- Job: join a gripper head to a robot wrist, so that another robot needs only another one of these.
- Robot side, ISO 9409-1-50-4-M6: four M6 threads on ⌀50 at 45°, 135° and so on; pilot bore ⌀31.5; 6 mm dowel hole on ⌀50 at 0°, for a dowel pressed into this plate. The robot's flange is 63 mm across.
- Head side, 18 mm away: a flat aluminium face with a ⌀104 bore and an O-ring seat to ⌀108 round it; four M8 threads on ⌀118 at 45°, 135° and so on; a fixed 6 mm dowel on that circle at 90°. All angles run counter-clockwise as seen from the robot.
- The head's hollow is a dry air room and must stay closed on this side.
- Load: 85 N m at the robot face. Coolant outside.
- Needed: 150 a year.

Nearly every face is round about one axis, so it is turned from a slice of 6061-T6 in two chuckings, then drilled and reamed.

The M6 screws are driven from the head's side, inside a 98 mm dish that leaves an 8 mm floor. Tipping about the robot flange's edge, 85 N m asks about 85 / 0.126 = 675 N of each on average, and under 1,000 N of the worst placed, which is little for an M6. Their holes and the robot dowel's run through the floor into the dry room, so each screw needs a bonded seal under its head, and the dowel must be pressed in with sealing compound. The M8 screws go in from the robot's side. Their heads sink 8.5 mm and lie at 59 mm radius, clear of the 31.5 mm radius flange, so the head comes off while this plate stays on.

A 31.46 mm pilot centres it on the robot, and a 103.85 mm spigot, 3 mm high, centres the head. The pilot is bored out to 20 mm but keeps a 3 mm end wall, because a through bore would open the dry room. The outside is 136 mm across, which leaves 2 mm beyond the 14 mm head recesses.

The model, in CadQuery:

```python
"""Flange plate: z runs from the head's face, at 0, up to the robot's face, at 18."""

import cadquery as cq

CLEARANCE = {2.5: 2.7, 3: 3.4, 4: 4.5, 5: 5.5, 6: 6.6, 8: 9}
DOWEL_GRIP = 0.02
DOWEL_PLAY = 0.02
HOLLOW_D = 104
BOSS_D, BOSS_H, BOSS_EDGE = 136, 18, 0.5
SPIGOT_H, SPIGOT_PLAY, PILOT_PLAY = 3, 0.15, 0.04
DISH_D, DISH_FLOOR = 98, 8
ISO_CIRCLE = 50
ISO_PILOT = 31.5
ISO_PILOT_H = 5
ISO_PIN = 6
PILOT_BORE, PILOT_FLOOR = 20, 3
TIE_R = 59
TIE_BORE = 14
TIE_SINK = 8.5
TIE_ANGLES = (45, 135, 225, 315)

CLOCK_HOLE, ISO_PIN_HOLE = (0, TIE_R), (ISO_CIRCLE / 2, 0)

spigot = cq.Workplane("XY").circle((HOLLOW_D - SPIGOT_PLAY) / 2).extrude(-SPIGOT_H)
pilot = cq.Workplane("XY").circle((ISO_PILOT - PILOT_PLAY) / 2).extrude(BOSS_H + ISO_PILOT_H)

plate = (
    cq.Workplane("XY")
    .circle(BOSS_D / 2)
    .extrude(BOSS_H)
    .edges("%CIRCLE")
    .chamfer(BOSS_EDGE)
    .union(spigot)
    .union(pilot)
    .faces("<Z or >Z")
    .edges()
    .chamfer(BOSS_EDGE)
)

plate = (
    plate.faces("<Z")
    .workplane(origin=(0, 0, 0))
    .pushPoints([(0, 0)])
    .hole(DISH_D, SPIGOT_H + BOSS_H - DISH_FLOOR)
    .pushPoints([(0, 0)])
    .hole(PILOT_BORE, SPIGOT_H + BOSS_H + ISO_PILOT_H - PILOT_FLOOR)
)

plate = (
    plate.copyWorkplane(cq.Workplane("XY", origin=(0, 0, BOSS_H)))
    .polarArray(ISO_CIRCLE / 2, TIE_ANGLES[0], 360, len(TIE_ANGLES))
    .hole(CLEARANCE[6], DISH_FLOOR)
    .pushPoints([ISO_PIN_HOLE])
    .hole(ISO_PIN - DOWEL_GRIP, DISH_FLOOR)
    .pushPoints([CLOCK_HOLE])
    .hole(ISO_PIN + DOWEL_PLAY, BOSS_H)
    .polarArray(TIE_R, TIE_ANGLES[0], 360, len(TIE_ANGLES))
    .cboreHole(CLEARANCE[8], TIE_BORE, TIE_SINK, BOSS_H)
)

result = plate
```
